Each leg of a reel fork hangs under a 50 mm square cross bar and must slide along it when a fitter resets the fork. This plate heads the leg, a 40 mm square tube whose centre lies 12 mm in front of the bar's. A clamp plate on top of the bar has four 9 mm holes, 60 mm apart across the bar and 62 mm along it, for M8 bolts 70 mm long. The reel loads a leg with 392 N down, 212 mm in front of the bar's centre, and 342 N outward, 324 mm below it. We make 600 a year.

Gripping the bar by friction lets the leg stand anywhere along it, with no holes in the bar. The plate carries the threads, so the fitter needs one spanner and there are no loose nuts under the fork.

The forward moment is 392 × 0.212 = 83 N m and the sideways one 342 × 0.324 = 111 N m. On the worst bolt they add to about 1.7 kN, which an M8 thread in 8 mm of S235 holds easily.

The plate is laser-cut to 80 × 84 mm. That leaves 10 to 11 mm of metal outside the bolt centres and a full landing for the leg, which reaches 32 mm forward of the bar's centre. Across the bar the bolts clear it by 1 mm a side. Along it they clear the leg by 7 mm. The threads are tapped after the leg is welded on, so spatter and shrinkage can't spoil them.

The part in CadQuery (millimetres):

```python
"""Leg plate."""

import cadquery as cq

plate_t = 8
clamp_size, clamp_pitch = (80, 84), (60, 62)


def plate(size, t, corner=3):
    return (
        cq.Workplane("XY")
        .box(*size, t, centered=(True, True, False))
        .edges("|Z")
        .fillet(corner)
    )


leg_plate_holes = cq.Workplane("XY").rarray(*clamp_pitch, 2, 2).circle(8 / 2).extrude(plate_t)

result = plate(clamp_size, plate_t).cut(leg_plate_holes)
```
